This is the clear measuring tube of a 100 mL syringe, holding gas, water or solvents at 6.9 bar and 10 to 70 °C; 2,000 are needed a year. A plunger land of 35.1 mm and a front plug with a 35.3 mm lip both seal in a 35 mm bore, and both are pushed in from the ends. Measured from the front end, the plunger's reading edge stands at 10 mm when empty, and the setting must be readable to 2 mL. The plunger's guide starts 10.1 mm behind that edge and needs at least 30 mm of straight bore at full draw. Steel fittings with 40.8 mm bores surround the first 7 mm and the last 8.5 mm, and must sit true to the bore. The pump cradle takes up to 50 mm.

The sample and the scale call for clear, inert glass. I choose borosilicate 3.3 tube, shrunk hot on a mandrel, annealed and honed to 35 mm.

At 41 mm outside, 6.9 bar gives 0.69 × (41² + 35²) / (41² − 35²) = 4.4 MPa at the bore, against the 7 MPa I allow.

100 mL over 962 mm² is a 104 mm stroke, so the last mark stands at 114 mm. A length of 157 mm leaves 31 mm of straight bore for the guide there. Both mouths open to 36 mm over 1.5 mm to lead the seals in.

The ends are ground to 40.4 mm, true to the bore, which leaves 0.2 mm a side for epoxy. Each ground end runs out over 1 mm, with no sharp step.

Fifty divisions of 2 mL are engraved 0.4 mm wide and only 0.1 mm deep, enough to hold enamel. Every fifth mark is longer. The numerals are still to be added.

CAD program (CadQuery, mm):

```python
"""Barrel."""

from math import pi
import cadquery as cq

BARREL_D, BORE, BARREL_L = 41, 35, 157
LEAD_L, LEAD_H = 1.5, 0.5  # lead-in at both ends of the bore
MILLILITRES, DIVISIONS, MAIN_EVERY = 100, 50, 5
STROKE = round(MILLILITRES * 1000 / (pi * BORE**2 / 4))
TICK_W, TICK_DEPTH = 0.4, 0.1  # engraved just deep enough to hold the enamel
TICK_CUTS = [(1, -3), (MAIN_EVERY, 5)]  # every nth mark, degrees from the top
END_D, RUN_OUT = 40.4, 1  # both ends are ground true to the bore for their fittings
CAP_L = 12
CAP_FLOOR = 4
SEAL_L = 10.5
RIM_L = 1
DISH_L = 2.5
FLANGE_L = 5
RING_L = 5.5
LIP_L = 2
NOSE_L = DISH_L + 0.5  # the plunger's nose, ahead of its reading edge; it lands in a dish in the front plug
BARREL_X = CAP_FLOOR + RIM_L
DISH_X = CAP_FLOOR + SEAL_L - DISH_L
ZERO_X = DISH_X + NOSE_L
FLANGE_X = BARREL_X + BARREL_L + LIP_L - FLANGE_L
FRONT_END, REAR_END = CAP_L - BARREL_X, FLANGE_X - RING_L - BARREL_X  # on the barrel, where its ground ends stop
TICKS = [ZERO_X - BARREL_X + STROKE * i / DIVISIONS for i in range(DIVISIONS + 1)]

r, ri, end = BARREL_D / 2, BORE / 2, END_D / 2
barrel = (
    cq.Workplane("XY")
    .polyline([
        (0, end), (0, ri + LEAD_H), (LEAD_L, ri), (BARREL_L - LEAD_L, ri), (BARREL_L, ri + LEAD_H), (BARREL_L, end),
        (REAR_END, end), (REAR_END - RUN_OUT, r), (FRONT_END + RUN_OUT, r), (FRONT_END, end),
    ])
    .close()
    .revolve(360, (0, 0, 0), (1, 0, 0))
)

# A short mark every 2 mL; a second cut lengthens it every 10 mL
for every, angle in TICK_CUTS:
    marks = (
        cq.Workplane("XY", origin=(0, 0, r - TICK_DEPTH))
        .pushPoints([(x, 0) for x in TICKS[::every]])
        .box(TICK_W, r, 1, centered=(True, True, False))
        .rotate((0, 0, 0), (1, 0, 0), angle)
    )
    barrel = barrel.cut(marks)

result = barrel
```
